A fingertip sleeve on a hand exoskeleton has to slide lengthwise as the finger curls, and this piece carries it. Datum: the sleeve's axis, with x forward from the centre of its domed end and z up. The sleeve is silicone, moulded round the piece's underside up to z 11.5, and its cuff ends at x -54. The guide above is fixed: a way 6.5 wide from z 13.55 to 15.55, open below through a slit 2.9 wide. Its lips lie at x -10.5 to -7 with the sleeve at rest, and its roof ends near x 4. The sleeve must travel 11 mm back and 59 forward, and must not leave the guide at the front. A soft stop on the sleeve at x 4 ends the backward travel. The fingertip pushes up with 6 N at x 0, at any point of the travel. Sweat and washing are normal. Make 200 a year.

An I-section suits the guide: a head 6 mm wide runs in the way, a 2.4 mm web passes the slit, and a foot 5 mm wide holds the silicone down and sideways. The length adds up from the travel: 70 mm of slide, 3.5 of lips, 2.5 for a stop and 2 under the soft stop make 78.

The stop is a heel at the rear end, as wide as the foot, which can't enter the 2.9 mm slit. Fully forward, the fingertip is about 55 mm ahead of the roof, so 6 x 55 = 330 N mm on a section modulus of about 21 mm³ gives some 15 MPa. PA12 carries that if the layers don't lie across the length, so it is sintered on its side. The head's upper ends are chamfered 0.6 mm.

A foot with the same section all along doesn't hold the sleeve against a forward pull: silicone doesn't bond to plain PA12, so when the heel meets the lips only friction keeps the sleeve from sliding off forward. Each side of the foot therefore has two notches, 1 mm deep and 6 mm long, centred at x -5 and -15 and with their inner corners rounded 0.5 mm, which the silicone fills; the section modulus there falls to about 16 mm³, and 6 x 18 = 108 N mm gives some 7 MPa. The fingertip's push stretches the foot, and the notches' corners about double that to 14 MPa, still less than at the cuff.

CAD program (build123d, mm):

```python
"""Runner. In the coordinates of its sleeve."""

from build123d import *

LEAD_IN = 0.3
RUNNER_X, RUNNER_WEB, RUNNER_HEEL = (-72, 6), 2.4, 2.5  # I-section on which a finger's sleeve is moulded; its heel is the forward stop, and stands 18 behind the cuff to give the travel
RUNNER_FOOT, RUNNER_HEAD = (5, (9.9, 10.8)), (6, (13.8, 15.3))  # width and heights of each
NOTCH_X, NOTCH_L, NOTCH_DEEP, NOTCH_R = (-15, -5), 6, 1, 0.5  # notches in the foot's sides; the silicone fills them, and so can't slide off forward


def block(x, y, z, mode=Mode.ADD, at=Location()):
    """A box between limits; a single number is a size about 0."""
    x, y, z = (sorted(v) if isinstance(v, tuple) else (-v / 2, v / 2) for v in (x, y, z))
    with Locations(at * Pos(sum(x) / 2, sum(y) / 2, sum(z) / 2)):
        return Box(x[1] - x[0], y[1] - y[0], z[1] - z[0], mode=mode)


web = (RUNNER_FOOT[1][1], RUNNER_HEAD[1][0])
with BuildPart() as runner:
    block(RUNNER_X, *RUNNER_HEAD)
    chamfer(runner.edges().filter_by(Axis.Y).group_by(Axis.Z)[-1], 2 * LEAD_IN)
    block(RUNNER_X, RUNNER_WEB, web)
    block(RUNNER_X, *RUNNER_FOOT)
    block((RUNNER_X[0], RUNNER_X[0] + RUNNER_HEEL), RUNNER_FOOT[0], web)
    fillet(runner.edges().filter_by(Axis.Y).group_by(Axis.Z)[0].sort_by(Axis.X)[0], 2 * LEAD_IN)
    with BuildSketch():
        with Locations(*[(x, side * RUNNER_FOOT[0] / 2) for x in NOTCH_X for side in (-1, 1)]):
            RectangleRounded(NOTCH_L, 2 * NOTCH_DEEP, NOTCH_R)
    extrude(amount=web[0], mode=Mode.SUBTRACT)

result = runner.part
```
